We need the inner half of a folding drone arm, 30,000 a year. Measure everything as radius from the aircraft's centre. The body grips the arm between hexagonal saddles, 34 mm across flats with one flat up, from radius 54 to 167. Three M4 screws come down from above at 76, 112 and 148, and reach to 12 mm above the arm's axis. A nylon hinge sleeve with the same hexagon, its corners rounded to 6 mm, covers the arm from 265 to 318. M3 screws enter it from the top and from both sides at 274 and 301, and reach to 14 mm from the axis. The rotor lifts with 117 N at radius 703.5. Two 4 mm power leads and a 2.5 mm signal lead run through the inside in a 10 mm bundle. Fertiliser spray and wash water reach it.

Bending is worst where the arm leaves the body: 117 N x 536.5 mm = 63 N m. A hexagonal tube with a 1.5 mm wall has about 23,700 mm⁴, so the stress is 63,000 x 17 / 23,700 = 45 MPa, far below the yield of 6061-T6.

That wall is too thin to hold a thread. Since the section is constant, I extrude it with the thread metal already inside: a rib 8 mm wide under the top flat brings it to 5 mm, and ribs in the two side corners give about 5 mm for the M3 screws. No nuts or inserts are needed, and the bundle still passes between the ribs.

The arm is sawn to 264 mm, from radius 54 to 318, then drilled and tapped in a jig: three M4 holes, and two rings of three M3. It is deburred, so that the leads aren't cut, and anodised against the fertiliser.

The part in CadQuery (millimetres):

```python
"""Inner arm."""

import math
import cadquery as cq

ARM_BOLTS = (76, 112, 148)
HEX_AF, HEX_R, HEX_WALL, HEX_FROM, HEX_TO = 34, 6, 1.5, 54, 318
TOP_RIB, SIDE_RIB = (12, 4), (13.5, 3)  # inner face and half width of the ribs that the screws are tapped into
SLEEVE_SCREWS = (274, 301)


def hex_bar(x0, x1, grow=0):
    """The inner arm's section along x, grown all round."""
    return (
        cq.Workplane("YZ", origin=(x0, 0, 0))
        .polygon(6, 2 * (HEX_AF + 2 * grow) / math.sqrt(3))
        .extrude(x1 - x0)
        .edges("|X")
        .fillet(HEX_R + grow)
    )


def arm_ribs():
    (top, top_half), (side, side_half), reach = TOP_RIB, SIDE_RIB, HEX_AF / 2 - 0.2
    side_reach = reach + 0.5
    side_mid = (side + side_reach) / 2
    return (
        cq.Workplane("YZ", origin=(HEX_FROM, 0, 0))
        .pushPoints([(0, (top + reach) / 2)])
        .rect(2 * top_half, reach - top)
        .pushPoints([(side_mid, 0), (-side_mid, 0)])
        .rect(side_reach - side, 2 * side_half)
        .extrude(HEX_TO - HEX_FROM)
    )


arm_holes = cq.Workplane("XY").pushPoints([(x, 0) for x in ARM_BOLTS]).circle(4 / 2).extrude(20)
sleeve_points = [(x, 0) for x in SLEEVE_SCREWS]
sleeve_top_holes = cq.Workplane("XY").pushPoints(sleeve_points).circle(3 / 2).extrude(30)
sleeve_side_holes = cq.Workplane("XZ").pushPoints(sleeve_points).circle(3 / 2).extrude(30, both=True)

result = (
    hex_bar(HEX_FROM, HEX_TO)
    .cut(hex_bar(HEX_FROM, HEX_TO, -HEX_WALL))
    .union(arm_ribs())
    .cut(arm_holes)
    .cut(sleeve_top_holes)
    .cut(sleeve_side_holes)
)
```
